- Two optical barrels sit side by side in a fibre module. Each fibre plug pushes its barrel rearward with about 5 N; this piece passes the push to the shell.
- Datum (mm): height of the optical axes, mid-plane between them.
- Barrels: axes at x ±3.125. Each has a neck 3.3 across and 0.9 long between collars of 5.7. Above the axis the neck has upright flats, 3.3 apart, by which the barrel must be kept from turning.
- Shell: bay 12.1 wide, floor at -3.0, roof at +3.0. Behind the piece, shell and cover back it outside the 5.7 circles.
- It goes in after the barrels, moving straight up from the floor side, by hand; the floor is closed afterwards.
- 0 to 70 °C. Quantity: 500,000 a year.

It has to drop over two necks from one side, so it is a comb: a flat plate with two slots open at the top. Each slot is 3.4 wide with a round end on the axis. That leaves 0.05 a side on the neck's flats, and the barrels cannot turn.

The plate is 0.8 thick in a 0.9 neck, thin enough to enter freely and thick enough to stay stiff under 5 N a barrel. It is 11.7 wide and 5.9 high. It stands on the floor with 0.1 left under the roof, so the closed shell holds it without a fastener.

I blank it from 304 stainless strip in one stroke and tumble it. The narrowest finger is 1.0 wide, more than the strip's thickness, which the punch needs. The corners have a radius of 0.4. The plate reaches the backing outside the barrels' circles, and carries the push across to it from the collars.

CAD program (CadQuery, mm):

```python
"""Optics retainer, lying flat: y is the height over the optical axes, z the thickness.

The heights among the constants count from the module's underside, 5.4 below the axes.
"""

import cadquery as cq

PLAY, FIT, ROOM = 0.05, 0.1, 0.25  # a side on the necks' flats; under the roof; margin for selecting the corners to round
BOTTOM = 1.6
OPTICS_ROOF = 8.4
FLOOR = BOTTOM + 0.8
PORT_X = 6.25 / 2
AXIS_Z = 5.4
NECK_D = 3.3
RETAINER_W, RETAINER_T, RETAINER_TOP, RETAINER_R = 11.7, 0.8, OPTICS_ROOF - FIT, 0.4


def pair(x):
    return (-x, x)


def retainer():
    """A comb that keys both barrels' necks and passes the plugs' push from their collars to the shell."""
    slot_w = NECK_D + 2 * PLAY
    slots = (
        cq.Workplane("XY")
        .pushPoints([(x, AXIS_Z) for x in pair(PORT_X)])
        .slot2D(2 * AXIS_Z + slot_w, slot_w, 90)
        .extrude(RETAINER_T)
    )
    return (
        cq.Workplane("XY")
        .center(0, (FLOOR + RETAINER_TOP) / 2 - AXIS_Z)
        .rect(RETAINER_W, RETAINER_TOP - FLOOR)
        .extrude(RETAINER_T)
        .cut(slots)
        .edges("|Z")
        .filter(lambda e: abs(e.Center().y) > NECK_D / 2 + ROOM)
        .fillet(RETAINER_R)
    )


result = retainer()
```
